A robot's wrist turns its tilt drive through a right angle just before the reducer. Needed: the gear on the reducer's input, 1,500 a year. Distances run along its axis from the point where the two gear axes cross.

- Its mate has 24 straight teeth of module 3.5, 20°, 11 mm wide, cut 0.08 mm thin. The ratio is 1:1.
- It sits on a 30 mm stub with a keyway for a 6 × 4 × 16 mm key. The stub's shoulder is at 60 mm.
- The mesh must be adjustable at assembly, and backlash should be near 0.16 mm.
- Another gear sweeps out to 29 mm; the housing is 132 mm across inside.
- Torque peaks at 64 N m, both ways; speed reaches 1,500 rpm, in grease.
- It may not creep or rattle on the stub.

The mate and the ratio set 24 teeth of module 3.5. The peak force at the middle of the 11 mm face is 64 N m / 0.038 m = 1.7 kN, which bends a tooth with about 130 MPa. Case-hardened 16MnCr5 has ample reserve, and its surface stands the sliding.

The blank is turned and its keyway broached. A ball cutter then mills the straight teeth, so an ordinary machining centre can make them. They are cut 0.08 mm thin and run as hardened; only the bore is ground.

The bore is 0.06 mm smaller than the stub. The gear is pressed on warm and can't rattle, and the key backs the fit. The hub is 44 mm across, which leaves 5 mm of metal over the keyway.

Its back is at 59.5 mm. The half millimetre to the shoulder takes a shim, picked to set the mesh. The teeth begin at 32 mm, clear of the other gear.

CAD program (build123d, mm):

```python
"""Tilt bevel."""

import math
from collections import namedtuple
from build123d import *

DRAFT = 1.5
SHRINK = 0.998  # bore of a hub that is pressed on warm, as a share of its shaft
LEAD_IN = 0.5
PITCH = {3: 0.5, 4: 0.7, 5: 0.8, 6: 1, 8: 1.25, 10: 1.5, 12: 1.75, 16: 2, 20: 2.5}
SHIM = 0.5  # picked in steps of 0.02: behind each bevel to set its mesh, and behind each bearing to leave it no float
Key = namedtuple("Key", "width height length sunk")
LOW_KEY, SMALL_KEY = Key(6, 4, 16, 2.5), Key(5, 5, 12, 3)  # DIN 6885-3 and DIN 6885-1
Bevel = namedtuple("Bevel", "module teeth width front back hub")  # mitre gears; front and back from the apex
TILT_BEVEL, TURN_BEVEL = Bevel(3.5, 24, 11, 37, 60 - SHIM, 44), Bevel(3.5, 15, 10, 22, 36 - SHIM, 28)
BEVEL_STUB = {5: 30, 6: 15}  # on the inputs of the last two reducers
PRESSURE_ANGLE = 20
BEVEL_BACKLASH = 0.08


def polar(r, degrees):
    return r * math.cos(math.radians(degrees)), r * math.sin(math.radians(degrees))


WAY = {"+X": (1, 0, 0), "-X": (-1, 0, 0), "+Y": (0, 1, 0), "-Y": (0, -1, 0), "+Z": (0, 0, 1), "-Z": (0, 0, -1)}


def at(x=0, y=0, z=0, way="+Z", ref=None):
    """A place whose own Z points along way, and whose own X along ref."""
    ref = ref or {"+X": "-Z", "-X": "+Z"}.get(way, "+X")
    return Plane((x, y, z), WAY[ref], WAY[way]).location


def bounded(bends):
    """The face inside a run of corners (one point) and arcs (three points), joined by straight lines."""
    edges = []
    for this, following in zip(bends, bends[1:] + bends[:1]):
        if len(this) == 3:
            edges.append(Edge.make_three_point_arc(*this))
        if (this[-1] - following[0]).length > 1e-6:
            edges.append(Edge.make_line(this[-1], following[0]))
    face = Face(Wire(edges))
    return face if face.normal_at().Z > 0 else bounded([bend[::-1] for bend in bends[::-1]])


def outline(*corners):
    """A polygon; a third number rounds that corner."""
    points, bends = [Vector(*c[:2]) for c in corners], []
    for k, (corner, p) in enumerate(zip(corners, points)):
        if len(corner) == 2:
            bends.append([p])
            continue
        a, b = (points[k - 1] - p).normalized(), (points[(k + 1) % len(points)] - p).normalized()
        half = math.acos(a.dot(b)) / 2
        run = corner[2] / math.tan(half)
        bends.append([p + a * run, p + (a + b).normalized() * corner[2] * (1 / math.sin(half) - 1), p + b * run])
    return bounded(bends)


def oblong(x0, x1, y0, y1, r):
    return outline((x0, y0, r), (x1, y0, r), (x1, y1, r), (x0, y1, r))


def centred(w, h, r):
    return oblong(-w / 2, w / 2, -h / 2, h / 2, r)


def belt(*wheels):
    """The outline that runs anticlockwise over circles (x, y, r); a negative radius is a hollow."""
    headings = []
    for (x0, y0, r0), (x1, y1, r1) in zip(wheels, wheels[1:] + wheels[:1]):
        headings.append(math.degrees(math.atan2(y1 - y0, x1 - x0) - math.acos((r0 - r1) / math.hypot(x1 - x0, y1 - y0))))
    bends = []
    for k, (x, y, r) in enumerate(wheels):
        sweep = (headings[k] - headings[k - 1]) % 360 - 360 * (r < 0)
        bends.append([Vector(x, y) + Vector(*polar(r, headings[k - 1] + sweep * f)) for f in (0, 0.5, 1)])
    return bounded(bends)


def slab(place, face, height, edge=0, draft=DRAFT):
    """An outline drawn out with draft, its far edge rounded; a negative height goes the other way."""
    with BuildPart() as part:
        extrude(face, abs(height), taper=draft)
        if edge:
            fillet(part.faces().sort_by(Axis.Z)[-1].edges(), edge)
    return place * (part.part if height > 0 else part.part.mirror(Plane.XY))


def spun(place, *profile):
    """A profile of (radius, height) corners revolved about the place's Z."""
    with BuildPart() as part:
        revolve(Plane.XZ * outline(*profile), Axis.Z)
    return place * part.part


def rod(place, d, z0, z1):
    return spun(place, (0, z0), (d / 2, z0), (d / 2, z1), (0, z1))


Flat = namedtuple("Flat", "places length width height")  # an open face
Groove = namedtuple("Groove", "places d height island", defaults=(0,))  # an undercut
Trough = namedtuple("Trough", "places length width height")  # a closed pocket, from its floor
Slot = namedtuple("Slot", "places key")  # a keyway in a shaft, from its floor
Drilled = namedtuple("Drilled", "places d depth")
Reamed = namedtuple("Reamed", "places d depth")
Tapped = namedtuple("Tapped", "places d depth pitch", defaults=(0,))
TROUGH_CORNER, REAM_RUN_OUT, TAP_RUN_OUT = 10.5, 2, 2  # the last in pitches


def cutter(cut):
    """The room that one feature takes."""
    here = Location()
    if isinstance(cut, Flat):
        return Solid.make_box(cut.length, cut.width, cut.height, Plane((-cut.length / 2, -cut.width / 2, 0)))
    if isinstance(cut, Trough):
        return slab(here, centred(cut.length, cut.width, TROUGH_CORNER), cut.height, draft=0)
    if isinstance(cut, Slot):
        return make_key(cut.key)
    r = cut.d / 2
    if isinstance(cut, Drilled):
        return rod(here, cut.d, -cut.depth, 0)
    if isinstance(cut, Reamed):
        return rod(here, cut.d, -cut.depth - REAM_RUN_OUT, 0)
    if isinstance(cut, Tapped):
        pitch = cut.pitch or PITCH[cut.d]
        floor = -cut.depth - TAP_RUN_OUT * pitch
        return spun(here, (0, 0), (r, 0), (r, -cut.depth), (r - pitch / 2, -cut.depth), (r - pitch / 2, floor), (0, floor))
    inner, h, c = cut.island / 2, cut.height, LEAD_IN
    if isinstance(cut, Groove) or not cut.fit:
        return spun(here, (inner, 0), (r, 0), (r, h), (inner, h))
    if inner:
        return spun(here, (inner, 0), (r, 0), (r, h), (inner - c, h), (inner, h - c))
    return spun(here, (0, 0), (r, 0), (r, h - c), (r + c, h), (0, h))


def machine(cuts):
    """Cuts the features out of the part that is being built."""
    if cuts:
        add([place * room for cut, room in zip(cuts, map(cutter, cuts)) for place in cut.places], mode=Mode.SUBTRACT)


def turned(profile, cuts=()):
    with BuildPart() as part:
        with BuildSketch(Plane.XZ):
            add(outline(*profile))
        revolve(axis=Axis.Z)
        machine(cuts)
    return part.part


def tooth_half_angle(module, teeth, r, backlash):
    """Half the angle that an involute tooth takes at radius r, in radians."""
    pitch, pressure = module * teeth / 2, math.radians(PRESSURE_ANGLE)
    roll = math.acos(min(1, pitch * math.cos(pressure) / r))
    return (math.pi * module / 2 - backlash) / (2 * pitch) + math.tan(pressure) - pressure - math.tan(roll) + roll


def keyway_top(bore, key):
    return round(bore / 2 - key.sunk + key.height + 0.3, 1)


def cut_keyway(bore, key):
    Box(keyway_top(bore, key), key.width, 400, align=(Align.MIN, Align.CENTER, Align.CENTER), mode=Mode.SUBTRACT)


def cone_distance(gear):
    return gear.module * gear.teeth / math.sqrt(2)


def on_cone(along, above):
    """Radius and height of a point that lies along a mitre gear's pitch cone, and above it."""
    return (along + above) / math.sqrt(2), (along - above) / math.sqrt(2)


def bevel_gap(gear, count=6):
    """Half a tooth gap at the heel, as (above the pitch cone, to the side): the flank's points, and centre and radius of the round root."""
    m, pitch, teeth = gear.module, cone_distance(gear), gear.teeth * math.sqrt(2)
    base = pitch * math.cos(math.radians(PRESSURE_ANGLE))
    start = max(base + 0.05, pitch - 0.8 * m)
    radii = [start + (pitch + 1.2 * m - start) * (k / (count - 1)) ** 1.3 for k in range(count)]
    angles = [math.pi / teeth - tooth_half_angle(m, teeth, r, BEVEL_BACKLASH) for r in radii]
    flank = [(r * math.cos(a) - pitch, r * math.sin(a)) for r, a in zip(radii, angles)]
    lean = angles[0] + math.acos(base / start)
    return flank, flank[0][0] + flank[0][1] * math.tan(lean), flank[0][1] / math.cos(lean)


def bevel_head(gear):
    """The profile of a mitre gear's blank from its toe over the tips to its back."""
    heel, m = cone_distance(gear), gear.module
    toe = on_cone(heel - gear.width, m * (1 - gear.width / heel))
    tip, back = on_cone(heel, m), round(on_cone(heel, -1.6 * m)[1])
    return [(round(toe[0] - 4), gear.front), (round(toe[0] - 4), toe[1]), toe, tip, (tip[0], tip[1] + 1), (tip[0] + tip[1] + 1 - back, back)]


def bevel_profile(gear, bore):
    head, r = bevel_head(gear), bore / 2
    return [*head[1:], (gear.hub / 2, head[-1][1]), (gear.hub / 2, gear.back - LEAD_IN), (gear.hub / 2 - LEAD_IN, gear.back), (r + LEAD_IN, gear.back), (r, gear.back - LEAD_IN), (r, gear.front), head[0]]


def cut_bevel_teeth(gear):
    flank, centre, radius = bevel_gap(gear)
    heel = cone_distance(gear)

    def section(size):
        def point(above, aside):
            r, z = on_cone(heel, above)
            return Vector(r, aside, z) * size
        left, right = ([point(above, way * aside) for above, aside in flank] for way in (1, -1))
        return Wire([Edge.make_spline(left), Edge.make_line(left[-1], right[-1]), Edge.make_spline(right[::-1]), Edge.make_three_point_arc(right[0], point(centre - radius, 0), left[0])])

    gap = Solid.make_loft([section(0.5), section(1.1)], ruled=True)
    add([Rot(0, 0, 360 * k / gear.teeth) * gap for k in range(gear.teeth)], mode=Mode.SUBTRACT)


BEVELS = {"Tilt bevel": (TILT_BEVEL, BEVEL_STUB[5] * SHRINK, LOW_KEY), "Turn bevel": (TURN_BEVEL, BEVEL_STUB[6] * SHRINK, SMALL_KEY)}


def make_key(key):
    reach = (key.length - key.width) / 2
    return slab(at(), belt((-reach, 0, key.width / 2), (reach, 0, key.width / 2)), key.height, draft=0)


def point(place, x=0, y=0, z=0):
    return list((place * Pos(x, y, z)).position)


name = "Tilt bevel"

gear, bore, key = BEVELS[name]
with BuildPart() as bevel:
    add(turned(bevel_profile(gear, bore)))
    cut_bevel_teeth(gear)
    cut_keyway(bore, key)

result = bevel.part
```
